Your part is the moving half of a wire clamp for 0.5 to 4 mm², conductors up to 2.9 mm across. It pulls the wire up against a fixed brass bar, 3.2 mm wide and 1 mm thick. Take the bar's underside as zero.

An M3 x 0.5 screw stands on the bar's top face and turns without rising. Its thread is full from 1.3 to 7 mm above that face. At 0.5 N m it produces about 830 N, which your part has to carry round the bar. It must close completely onto the bar, and turning the screw back must bring it to a stop.

It slides in a plastic pocket, 6 mm wide and 7.7 mm long in the wire's direction at its mouth, narrowing to 5.6 x 7.3 mm at its ceiling, 7.2 mm above zero. A solder tag lies 7 mm below zero; keep 1 mm clear of it. The wire passes straight through. Dry cabinet air. The yearly number is 360,000.

The force runs from the thread round the bar to the floor under the wire, so the part is a closed loop. I wrap it from 0.8 mm DC01 strip, which costs less than a machined block at 360,000 a year.

One thickness of 0.8 mm would hold only 1.6 threads. The strip's two ends therefore lap over each other as a roof and are tapped together, which gives 1.6 / 0.5 = 3.2 threads. Case-hardening after tapping strengthens thread, floor and corners; a clamping test has to prove them at 0.5 N m. Plating protects the steel.

The cage is 5.4 mm wide and 7 mm long, free in its pocket. Inside it is 3.8 mm wide, which clears the bar. Floor to roof is 5.2 mm, so it opens 4.2 mm below the 1 mm bar before the roof lands on it. Closed, its top is 7.05 mm above zero, just under the ceiling. Fully open, its underside is 5 mm below.

The part in FreeCAD (millimetres):

```python
"""Clamp cage."""

import math

import FreeCAD as App
import Part
from FreeCAD import Vector

CAGE_T, CAGE_R, CAGE_W, CAGE_L, LAP_GAP, LAP_END = 0.8, 0.4, 5.4, 7, 0.25, 1.85
OPENING = 4.2
BAR_T = 1
THREAD = 3


def cage_line(offset):
    """Corners of the cage's middle line, moved outwards by offset: the two ends lap to make the roof."""
    x, floor, roof = (CAGE_W - CAGE_T) / 2, -CAGE_T / 2, OPENING + BAR_T + CAGE_T / 2
    lap = roof + CAGE_T + LAP_GAP
    x, floor, roof, lap = x + offset, floor - offset, roof + offset, lap + offset
    corners = [(LAP_END, roof), (-x, roof), (-x, floor), (x, floor), (x, lap), (-CAGE_W / 2, lap)]
    return [Vector(px, -CAGE_L / 2, pz) for px, pz in corners]


def bent_line(points, radius):
    """Edges of a line with rounded right-angled corners."""
    edges = []
    start = points[0]
    for before, corner, after in zip(points, points[1:], points[2:]):
        u = (before - corner).normalize() * radius
        v = (after - corner).normalize() * radius
        middle = corner + (u + v) * (1 - math.sqrt(0.5))
        edges.append(Part.makeLine(start, corner + u))
        edges.append(Part.Arc(corner + u, middle, corner + v).toShape())
        start = corner + v
    edges.append(Part.makeLine(start, points[-1]))
    return edges


def strip(thickness, radius):
    """Section of the bent strip, from its thickness and its inside radius."""
    inner, outer = cage_line(-thickness / 2), cage_line(thickness / 2)
    edges = bent_line(inner, radius) + bent_line(outer, radius + thickness)
    edges += [Part.makeLine(inner[0], outer[0]), Part.makeLine(inner[-1], outer[-1])]
    return Part.Face(Part.Wire(Part.sortEdges(edges)[0]))


cage = strip(CAGE_T, CAGE_R).extrude(Vector(0, CAGE_L, 0))
cage = cage.cut(Part.makeCylinder(THREAD / 2, OPENING, Vector(0, 0, OPENING)))

result = cage
Part.show(result)
```
